- Front half of the case round a switch's spring mechanism, open to the rear for assembly.
- Datum: where the handle shaft's axis (Z, forward) crosses the rotor axis (X, right).
- Rear frame: meets it at Z = 0, 37 x 100 mm; 2.9 mm screws at (12.4, 43.8) and (-12.4, -43.8).
- Poles: flat against X = ±18.5. Locating bores at Y = 35, Z = 11: 5.1 mm left, 7.4 right. A 4 mm tie bolt crosses at Y = -35, Z = 11.
- Handle shaft: 16 mm head; behind it a 20 mm collar, Z = 19.3 to 22.8, with a tooth to radius 14. Stop the tooth's leading edge, at 215 degrees when OFF, after 96 degrees clockwise.
- Cross shaft: 25 mm ends on X, wings to radius 25. Its flag, X = 11.3 to 13.7, reaches forward to radius 30.6 and swings between Y = -24 and 21: leave it a way through.
- Buffers: 9 x 10 x 6 mm at (4.9, ±18.7), from Z = 9 to 15, struck from the rear; they take about 0.5 J.
- Spring seats: 4.8 mm trunnions, Z = -15.1 to -12.5, at Y = ±40, each pushing 245 N outward.
- Front cover: sits at Z = 26. An 8 mm wide hook on each side, at Y = 0, snaps into the side wall; its barb lies at Z = 16.5 to 19.5 and reaches X = ±17.5.
- 30,000 a year.

These bearings and stops go into one injection moulding in PA6-GF30, so their positions come from one tool and the mechanism can be laid in from the rear.

The spring seats lie behind the split line, so two hollow posts reach back to Z = -14.9. Each ends in a bearing open towards the middle, and the springs press the trunnion into its closed side. At the post's root, 245 N on a 13.6 mm lever gives about 22 MPa in a 10 x 10.4 mm box section.

A 3 mm deck backs the buffers. Their recesses are 0.4 mm undersize, so they hold without glue.

On the deck stands a bridge whose 3 mm front has a 16.15 mm bore. It is the shaft's front bearing, and the collar behind it keeps the shaft from being pulled out. A block under the bridge meets the tooth at 119 degrees.

Hollow spigots on both sides line up the poles. The cross shaft lies in 25.2 mm half-bores in the side walls, which the rear frame closes.

The part in build123d (millimetres):

```python
"""Upper frame: the front half of the case. The lower frame is the rear one, and the control shaft is the handle shaft."""

from math import cos, radians, sin
from build123d import *

WALL, DRAFT, PLAY = 2, 0.6, 0.2
MECH_W = 37
THROW = 90
OVERRUN = 6  # of the rotors into their buffers, and of the handle past ON
BODY_H = 44
TIE = (-11, 35)
TUBE_D = 7.9
TUBE_SUNK = 3.5
DOWEL_D = 5
DOWEL_SEAT = 4.4
CAP_H = 50
JOURNAL_R = 12.5
MECH_SIDE = MECH_W / 2
MECH_RIM = 26
MECH_IN = MECH_SIDE - WALL
HOOK_W = 10
HOOK_Z = 19.5
HOOK_SLOT = 3.2
FRAME_SCREW = (12.4, 43.8)
HEAD_D = 16
PLATE_Z = (-21.5, -17.5)
BRIDGE_Z, BRIDGE_X, COLLAR_R, COLLAR_Z, STOP_R, STOP_ANGLES = (23, 26), 10.6, 10, 19.3, 14, (215, 235)
WING_L = 25
BUFFER, BUFFER_AT, BUFFER_GRIP = (9, 10, 6), (4.9, 18.7, 9), 0.4
DECK_Z = BUFFER_AT[2] + BUFFER[2]
GUIDE_T = 2
PIVOT_Y = 40
SEAT_W = 15.2
TRUNNION_D = 4.8
TRUNNION_L = 2.6
STRUT_Z = PLATE_Z[0] - PLAY - GUIDE_T / 2


def polar(r, angle):
    return r * cos(radians(angle)), r * sin(radians(angle))


def opposite(point):
    return [point, (-point[0], -point[1])]


def outline(points):
    """A polygon; a third number rounds that corner."""
    with BuildSketch() as sketch:
        with BuildLine():
            Polyline([p[:2] for p in points], close=True)
        make_face()
        for x, y, r in (p for p in points if len(p) == 3):
            fillet(sketch.vertices().sort_by_distance((x, y, 0))[0], r)
    return sketch.sketch


def rect(x0, x1, y0, y1, *r):
    return outline([(x0, y0, *r), (x1, y0, *r), (x1, y1, *r), (x0, y1, *r)])


def circles(d, *centres):
    with BuildSketch() as sketch:
        with Locations(*centres or [(0, 0)]):
            Circle(d / 2)
    return sketch.sketch


def pad(sketch, start, end, plane=Plane.XY, draft=DRAFT, mode=Mode.ADD):
    """Extrudes a sketch between two levels of a plane, narrowing by the draft."""
    base, way = plane.offset(start), plane.z_dir * (end - start)
    for face in sketch.faces():
        body = Solid.extrude(base * face, way)
        sides = [f for f in body.faces() if abs(f.normal_at().dot(base.z_dir)) < 0.5]
        add(body.draft(sides, Plane(base.origin, z_dir=way), draft) if draft else body, mode=mode)


def pocket(sketch, start, end, plane=Plane.XY, draft=DRAFT):
    pad(sketch, start, end, plane, draft, Mode.SUBTRACT)


def mechanism_outline(less=0):
    return rect(-MECH_SIDE + less, MECH_SIDE - less, -CAP_H + less, CAP_H - less, 2.5 - less * 0.75)


def frame_sides(way, depth):
    """Flat faces for the poles on the lower (-1) or upper (1) frame, each with a spigot that lines its pole up"""
    spigot = way * TIE[1], -way * TIE[0]
    for side, d, length in ((-1, DOWEL_D, DOWEL_SEAT), (1, TUBE_D - 0.6, TUBE_SUNK)):
        pad(rect(-BODY_H, BODY_H, 0, depth), side * (MECH_SIDE - 1), side * MECH_SIDE, Plane.YZ, 0)
        pad(circles(d, spigot) - circles(d - 3, spigot), side * MECH_SIDE, side * (MECH_SIDE + length - 0.5), Plane.YZ)


def frame_side_holes(way):
    """Holes through both side walls of the lower (-1) or upper (1) frame."""
    with BuildPart() as holes:
        pad(circles(4.6, (-way * TIE[1], -way * TIE[0])), MECH_SIDE + 1, MECH_IN - 1, Plane.YZ)
        if way > 0:
            pad(rect(-HOOK_W / 2 - PLAY, HOOK_W / 2 + PLAY, HOOK_Z - 3.3, HOOK_Z + 0.1), MECH_SIDE + 1, MECH_IN - 1, Plane.YZ)
        mirror(about=Plane.YZ)
    return holes.part


post_end, well, (bx, by, _) = STRUT_Z + SEAT_W / 2 + PLAY, WING_L + 0.8, BUFFER_AT
left = -MECH_IN - 0.5
with BuildPart() as frame:
    pad(mechanism_outline(), 0, MECH_RIM)
    frame_sides(1, MECH_RIM)
    pocket(mechanism_outline(WALL), MECH_RIM, WALL)
    # A deck over the cross shaft backs the buffers; the bridge on it is the control shaft's front bearing and holds its collar
    pad(rect(left, -left, -well - WALL, well + WALL), WALL, DECK_Z + 3)
    pocket(rect(BRIDGE_X, MECH_IN - 0.1, -well + PLAY, well - PLAY), DECK_Z + 3, DECK_Z)
    pad(rect(left, BRIDGE_X, -JOURNAL_R - WALL, JOURNAL_R + WALL), DECK_Z + 3, BRIDGE_Z[1])
    pocket(rect(-MECH_IN + 0.1, MECH_IN - 0.1, -well, well), 0, DECK_Z)
    pocket(rect(-MECH_IN + 0.3, BRIDGE_X + 1, -JOURNAL_R, JOURNAL_R), DECK_Z, BRIDGE_Z[0])
    pocket(rect(-MECH_IN, HOOK_SLOT - MECH_IN, -HOOK_W / 2, HOOK_W / 2), MECH_RIM, DECK_Z + 1)
    pocket(circles(HEAD_D + 0.15), *BRIDGE_Z)
    # Stop for the control shaft's tooth, a little past ON
    near, far = (polar(r, STOP_ANGLES[0] - THROW - OVERRUN) for r in (COLLAR_R + 0.3, STOP_R + 1))
    pad(outline([near, far, (-2, far[1]), (-2, COLLAR_R + PLAY)]), BRIDGE_Z[0], COLLAR_Z)
    for end in (Rot(), Rot(Z=180)):
        # Post with an open bearing for a spring seat's front trunnion, and a lug that lines up the lower frame
        with Locations(end * Pos(0, PIVOT_Y)):
            pad(rect(-5, 5, -TRUNNION_D / 2, CAP_H - WALL - PIVOT_Y, 1), 0, post_end)
            pocket(rect(-3, 3, WALL - TRUNNION_D / 2, CAP_H - 2 * WALL - PIVOT_Y, 1), WALL, post_end + TRUNNION_L + WALL)
            pocket(rect(-TRUNNION_D / 2 - 0.1, TRUNNION_D / 2 + 0.1, -6, TRUNNION_D / 2 + 0.1, TRUNNION_D / 2), post_end, post_end + TRUNNION_L)
        pad(end * rect(-MECH_IN, WALL - MECH_IN, 38, 45), 0, -3)
    with Locations((bx, by), (bx, -by)):
        pad(rect(-BUFFER[0] / 2 - 1.2, BUFFER[0] / 2 + 1.2, -BUFFER[1] / 2 - 1.1, BUFFER[1] / 2 + 1.1), DECK_Z, DECK_Z - 2.5, draft=0)
        w, h = ((size - BUFFER_GRIP) / 2 for size in BUFFER[:2])
        pocket(rect(-w, w, -h, h, 1), DECK_Z, DECK_Z - 2.5, draft=0)
    pocket(circles(3.2, *opposite(FRAME_SCREW)), WALL, 0)
    pocket(circles(2 * JOURNAL_R + PLAY), -MECH_W, MECH_W, Plane.YZ, 0)
    add(frame_side_holes(1), mode=Mode.SUBTRACT)

result = frame.part
```
